Around the front half of a mobile robot's base goes a cover that hides wheels and frame and shrugs off trolleys and mops; 200 are needed a year. From the wheel axle's middle and the floor: a deck at 231 to 237 mm reaches 265 mm to each side and 287 mm forward. Side plates at 26 to 32 mm reach out 255.5 mm, and the casters sweep to 260 mm forward below 60 mm. A sensor looks out all round above 238 mm and must stay clear. The rear cover meets this one on the axle line. On the left a mast 260 mm wide, centred on the axle line, interrupts it. A charging funnel with a collar of 99.4 × 77.4 mm comes through the front, centred 98 mm up. Blocks on the frame will be fitted to the cover's inside. Stay within 300 mm of the middle each way, and 15 mm off the floor.

This is a large, thin, curved shell at 200 a year, which suits vacuum forming: ABS sheet of 8 mm, drawn to a wall of about 3 mm, blue right through so that scratches show little.

The lower edge rolls in by some 16 mm a side to clear feet and mops. Pulled upward or downward, that shape would lock on its tool, because it is widest at 85 mm. So it is drawn off forward. For that, the flanks close in by 1.3° from the axle line to the front, which is slightly crowned. This makes a deep draw, 293 mm on a tool of 546 × 218 mm. A sheet clamped 100 mm clear of it all round (0.31 m²) must also cover the tool's sides (0.45 m²), and so spreads to 2.4 times its area: 8 mm averages 3.3 mm, where 5 mm would leave only 2.1 mm. The flanks come out thinnest towards the axle line, so the first forming is measured there.

The cover runs from 20 to 238 mm in height, reaches up to 273 mm sideways and 293 mm forward, with front corners of about 40 mm radius. It stops 0.4 mm short of the axle line, half of the seam. A router trims the edges, the gap for the mast with 1 mm to spare, and a 100 × 78 mm opening for the funnel.

The model, in CadQuery:

```python
"""Front skirt."""

import math
import cadquery as cq

WALL = 3
SEAM = 0.8
SIDE_DRAFT, CROWN = 1.3, 9  # the flanks fall away from y = 0; front and rear are crowned
SKIRT_ROWS = [(85, 273, -293, 290, 42, 88), (248, 269, -291, 271, 38, 85)]
ROLL_ROWS = [(11, 252, -266, 275, 30, 72), (48, 268, -286, 287, 39, 84), SKIRT_ROWS[0]]
SKIRT_LOW = 20
SKIRT_TOP = 238
DOCK_WIDE, DOCK_HIGH, DOCK_Z = 100, 78, 98
MAST_HALF = 130
FAR = 2100


def plan(row, inset=0):
    """The outline of one row seen from above."""
    z, half, front, rear, front_r, rear_r = row
    half, front, rear = half - inset, front + inset, rear - inset
    nose, tail = ((half - abs(y) * math.tan(math.radians(SIDE_DRAFT)), y) for y in (front + CROWN, rear - CROWN))
    wire = (
        cq.Workplane("XY", origin=(0, 0, z))
        .moveTo(-nose[0], nose[1])
        .threePointArc((0, front), nose)
        .lineTo(half, 0)
        .lineTo(*tail)
        .threePointArc((0, rear), (-tail[0], tail[1]))
        .lineTo(-half, 0)
        .close()
        .val()
    )
    for corners, radius in (("<Y", front_r), (">Y", rear_r)):
        wire = wire.fillet2D(radius - inset, cq.Workplane(obj=wire).vertices(corners).vals())
    return wire


def tub(inset=0):
    """The blue base, with its lower edge rolled in."""
    roll, skirt = (
        cq.Workplane(obj=cq.Solid.makeLoft([plan(row, inset) for row in rows]))
        for rows in (ROLL_ROWS, SKIRT_ROWS)
    )
    return roll.union(skirt)


# The front half of the wall, ending at the mast
front_half = cq.Workplane("XY", origin=(0, -SEAM / 2 - FAR / 2, SKIRT_LOW)).box(
    2 * FAR, FAR, SKIRT_TOP - SKIRT_LOW, centered=(True, True, False)
)
mast_gap = cq.Workplane("XY").box(FAR, 2 * (MAST_HALF + 1), FAR, centered=(False, True, False))

dock_window = (
    cq.Workplane("XZ")
    .center(0, DOCK_Z)
    .rect(DOCK_WIDE, DOCK_HIGH)
    .extrude(FAR)
    .edges("|Y")
    .fillet(9)
)

result = tub().intersect(front_half).cut(tub(WALL)).cut(mast_gap).cut(dock_window)
```
